Six pivots on each toy need something to keep their links on, which makes 180 pieces a year. Pupils push it on by thumb and prise it off with a flat screwdriver, again and again.

Every pin has a journal of 6.0 or 6.1 mm that steps down to a 5.25 mm end with a 0.5 mm bevel. The step is the datum: the piece must stop there, because it sets the link's play. The plain end is 6.4 mm long on four pins and 9.5 mm on two. Those two also have a flat along one side, 0.5 mm deep, which may face any way relative to the piece.

The link's eye has a 6.3 mm bore with 0.3 mm lead-ins and rubs on the piece's face. It may push outward with up to 10 N. On the two long pins, an arm passes 6.9 mm from the pin's centre.

A plain ring does this job, and six of them print quickly in PLA. At 10.8 mm across it covers the eye's mouth and stays 1.5 mm clear of the passing arm. It is 3.8 mm thick, so every pin shows beyond it.

A smooth press fit would depend on each print's scatter. The bore is therefore 5.5 mm, loose on the pin, with four ribs that reach in to 5.15 mm and crush as the ring goes on. Each grips over 2 mm. At an estimated 8 N per mm, four ribs hold 64 N. On a flatted pin one opposed pair always grips, which still gives 32 N against the 10 N push.

The ring prints flat on its outer face, so that the bore and ribs stand upright and the rubbing face is on top. Ramps at both ends of the ribs let it start easily. One that prints or wears loose has to be printed again.

The model, in CadQuery:

```python
"""Lock. A plain ring, pushed onto a pin's end as far as its shoulder; inner face at z = 0."""

import cadquery as cq

PIN_D = 5.25                # the pins' ends, which take the locks
LEAD_IN = 0.3
CRUSH, GRIP_W, GRIP_H, GRIP_RAMP = 0.05, 0.4, 0.3, 0.8                 # a rib's overlap, crest, height and lead-in
LOCK_BORE, LOCK_GRIP = 5.5, 2
LOCK_D, LOCK_T = 10.8, 3.8


def turned(profile):
    """A solid of revolution about z through (radius, z) corners."""
    return cq.Workplane("XZ").polyline(profile).close().revolve(360, (0, 0), (0, 1))


def crush_rib(d, land, way, ramp=GRIP_RAMP):
    """A rib on +x, with sloping flanks and a ramp at each end, that grips a diameter d about z.
    Way 1 stands out of a peg, -1 into a bore"""
    crest = d / 2 + way * CRUSH
    root, half = crest - way * GRIP_H, GRIP_W / 2 + GRIP_H
    flanks = (
        cq.Workplane("XY")
        .polyline([(crest + way * GRIP_W / 2, 0), (root, way * half), (root, -way * half)])
        .close()
        .extrude(land + ramp, both=True)
    )
    return turned(
        [(root, -land / 2 - ramp), (crest, -land / 2), (crest, land / 2), (root, land / 2 + ramp)]
    ).intersect(flanks)


lock = (
    cq.Workplane("XY")
    .circle(LOCK_D / 2)
    .extrude(LOCK_T)
    .faces(">Z")
    .edges()
    .chamfer(LEAD_IN)
    .cut(cq.Workplane("XY").circle(LOCK_BORE / 2).extrude(LOCK_T))
)

# Four crush ribs, so that an opposed pair grips a flatted pin however its flat lies
rib = crush_rib(PIN_D, LOCK_GRIP, -1).translate((0, 0, LOCK_T / 2))
for angle in (45, 135, 225, 315):
    lock = lock.union(rib.rotate((0, 0, 0), (0, 0, 1), angle))

result = lock
```
